A switch's spring drive sits on a steel shelf under the box's top panel. This part closes its frame. Datum: the shaft's axis at the front panel; x right, y back, z up, in mm.

- Shaft: 20, along y, supported on both sides of a mitre gear (34 mean radius, meshing at y 183). Gear and sleeves fill y 70 to 224.
- Shelf: 5 thick, top at z −65. Front lip's face at y 70, with 6.6 holes at x −37 and 13, z −89. Slot at x −17.15 to 13.15, y 223.5 to 228.5.
- Top panel: underside z 28, 6.6 holes at (−17, 118), (−17, 204), (−193, 160).
- Spring trunnion: 8 mm spigot at (−183, 149), shoulder at z 23.5, side load 320 N.
- Seated at y 66: lever stud, 12, at x 91, z −32; sliding plunger, 10, at 56, −56; M8 spring post at −93.6, −16.5.
- Jammed drive: 115 N m in the shaft.
- 1,500 a year.

Everything this part holds lies in three planes, so one bent sheet can do it: an upside-down U with a leg on each side of the gear. It is laser-cut from 4 mm S355, bent, tapped and zinc plated.

A jam puts 115 N m / 0.034 m = 3.4 kN on the gear's teeth. About 2.5 kN of that reaches the rear leg, the nearer one: 2,500 / (20 × 4) = 31 MPa in its hole. The force acts sideways, in the plane of the legs, where 70 mm wide sheet is stiff.

The front leg is bolted to the shelf's lip. The rear leg has a 30 mm tenon in the shelf's slot, which takes the side force without more screws.

An arm 39 mm wide runs from the top to the trunnion and holds its upper end. Ears on the front leg carry the stud, the plunger and the spring post, since all three seat on the same face.

Three M6 threads in the top let screws from above join the frame to the box.

The model, in build123d:

```python
"""Shaft yoke. Bolted and tenoned to the shelf, it closes the mechanism's frame: it carries the shaft on both sides of its gear, and the trunnion's top.

Places are measured from the box's lower left front corner, x right, y back, z up: the shaft's axis is at x 299, z 503."""

from math import cos, radians, sin
from build123d import *

DEPTH = 320
HEIGHT = 533
WALL = 2
HEAVY = 4
M6 = 6
M6_CLEAR = 6.6
M8_CLOSE = 8.4
SHAFT_X, SHAFT_Z, SHAFT_D, THROW = 299, 503, 20, 90
LEVER_X, LEVER_Z = 390, 471
CAM_T = 8
LEVER_Y = 15
LEVER_STUD_D = 12
PLUNGER_X = 355
PLUNGER_Z = 447
LOCK_T = 12
PLUNGER_HOLE = 10.4
AXIS_Y = 149
SHELF_Z = 438
SHELF_T = 5
SHELF_FRONT = 70
SHELF_LIP = 33
TRUNNION_X = 116
YOKE_X, YOKE_REAR, TENON_X = (252, 322), 228, (282, 312)
YOKE_BOLT_XY = [(282, 118), (282, 204), (106, 160)]
TOGGLE_R, TOGGLE_SPAN, TOGGLE_ANGLE = 24, 95, 190               # the handle's own over-centre spring
UP = (0, 0, 1)
DOWN = (0, 0, -1)
FRONT = (0, -1, 0)
BACK = (0, 1, 0)
RIGHT = (1, 0, 0)
FROM_TOP = (Align.CENTER, Align.CENTER, Align.MAX)


def at(x, y, z, way=UP):
    """A place whose own z points along way: for a screw, to the side of its head."""
    return Location(Plane((x, y, z), x_dir=BACK if way[0] else RIGHT, z_dir=way))


def polar(radius, angle):
    return Vector(radius * cos(radians(angle)), radius * sin(radians(angle)))


YOKE_BOLTS = [at(x, y, HEIGHT) for x, y in YOKE_BOLT_XY]
SHELF_BOLTS = [at(x, SHELF_FRONT - HEAVY, SHELF_Z - 24, FRONT) for x in (YOKE_X[0] + 10, YOKE_X[1] - 10)]
HANDLE = at(SHAFT_X, 0, SHAFT_Z, FRONT)         # its z is the distance in front of the box
CAM_BACK, YOKE_FRONT = LEVER_Y - 1 + CAM_T, SHELF_FRONT - HEAVY
LOCK_BACK = CAM_BACK + LOCK_T
TOGGLE_PIN, TOGGLE_ANCHOR = polar(TOGGLE_R, TOGGLE_ANGLE - THROW / 2), polar(TOGGLE_SPAN, TOGGLE_ANGLE)
TOGGLE_POSTS = [Pos(TOGGLE_PIN) * at(0, 0, -LOCK_BACK), Pos(TOGGLE_ANCHOR) * at(0, 0, -YOKE_FRONT, DOWN)]
TOGGLE_BOLTS = [post * Pos(0, 0, t) for post, t in zip(TOGGLE_POSTS, (LOCK_T, HEAVY))]
LEVER_STUD = at(LEVER_X, 0, LEVER_Z, FRONT)
PLUNGER = at(PLUNGER_X, 0, PLUNGER_Z, FRONT)


def level(plane, value):
    """One of the three main planes, moved to that x, y or z."""
    return plane.offset(value * sum(plane.z_dir))


def bent(plane, points, t, start, end, radius=None):
    """Sheet, t thick, on the left of a line through the points, from start to end across the plane."""
    radius = radius or t
    line = [Vector(p) for p in points]
    left = [(b - a).normalized().rotate(Axis.Z, 90) for a, b in zip(line, line[1:])]
    corners = list(zip(left[:1] + left, left + left[-1:]))
    other = [p + (m + n) * t / (1 + m.dot(n)) for p, (m, n) in zip(line, corners)]
    turns_left = [m.cross(n).Z > 0 for m, n in corners[1:-1]]
    with BuildPart() as sheet:
        with BuildSketch(level(plane, start)) as section:
            outline(*line, *other[::-1])
            for p, q, turn in zip(line[1:], other[1:], turns_left):
                for corner, outer in ((p, turn), (q, not turn)):
                    fillet(section.vertices().sort_by_distance(corner)[0], radius + t * outer)
        extrude(amount=end - start, dir=[abs(c) for c in plane.z_dir])
    return sheet.part


def block(xs, ys, zs, mode=Mode.ADD):
    """A box between two x, two y and two z."""
    with Locations(tuple(sum(pair) / 2 for pair in (xs, ys, zs))):
        Box(*(abs(b - a) for a, b in (xs, ys, zs)), mode=mode)


def holes(d, places, depth=16):
    with Locations(*places):
        Cylinder(d / 2, depth, align=FROM_TOP, mode=Mode.SUBTRACT)


def outline(*points, radius=0, mode=Mode.ADD):
    with BuildSketch() as shape:
        with BuildLine():
            Polyline(*points, close=True)
        make_face()
        if radius:
            fillet(shape.vertices(), radius)
    return add(shape.face() if shape.face().normal_at().Z > 0 else -shape.face(), mode=mode)


front, top, foot, anchor = YOKE_FRONT, HEIGHT - WALL, SHELF_Z + 0.5, HANDLE * TOGGLE_BOLTS[1]
(left, right), (x, _, z) = YOKE_X, anchor.position
with BuildPart() as yoke:
    add(bent(Plane.YZ, [(YOKE_REAR, foot), (YOKE_REAR, top), (front, top), (front, SHELF_Z - SHELF_LIP)], HEAVY, *YOKE_X))
    block(TENON_X, (YOKE_REAR - HEAVY, YOKE_REAR), (SHELF_Z - SHELF_T + 0.5, foot))
    block((TRUNNION_X - 22, left), (AXIS_Y - 16, AXIS_Y + 23), (top - HEAVY, top))
    with BuildSketch(level(Plane.XZ, SHELF_FRONT)):     # ears for the lever stud, the plunger and the handle spring
        outline((right, LEVER_Z + 14), (right, LEVER_Z - 14), (PLUNGER_X - 10, PLUNGER_Z - 11), (PLUNGER_X + 12, PLUNGER_Z - 11),
                (LEVER_X + 14, LEVER_Z - 14), (LEVER_X + 14, LEVER_Z + 14))
        outline((left, z + 16), (x - 12, z + 16), (x - 12, z - 16), (left, z - 16))
    extrude(amount=HEAVY)
    holes(LEVER_STUD_D + 0.4, [LEVER_STUD], SHELF_FRONT)
    holes(PLUNGER_HOLE, [PLUNGER], SHELF_FRONT)
    holes(SHAFT_D + 0.4, [HANDLE], DEPTH)
    holes(M8_CLOSE, [anchor, Pos(TRUNNION_X, AXIS_Y, top)])
    holes(M6_CLEAR, SHELF_BOLTS)
    holes(M6, YOKE_BOLTS)

result = yoke.part
```
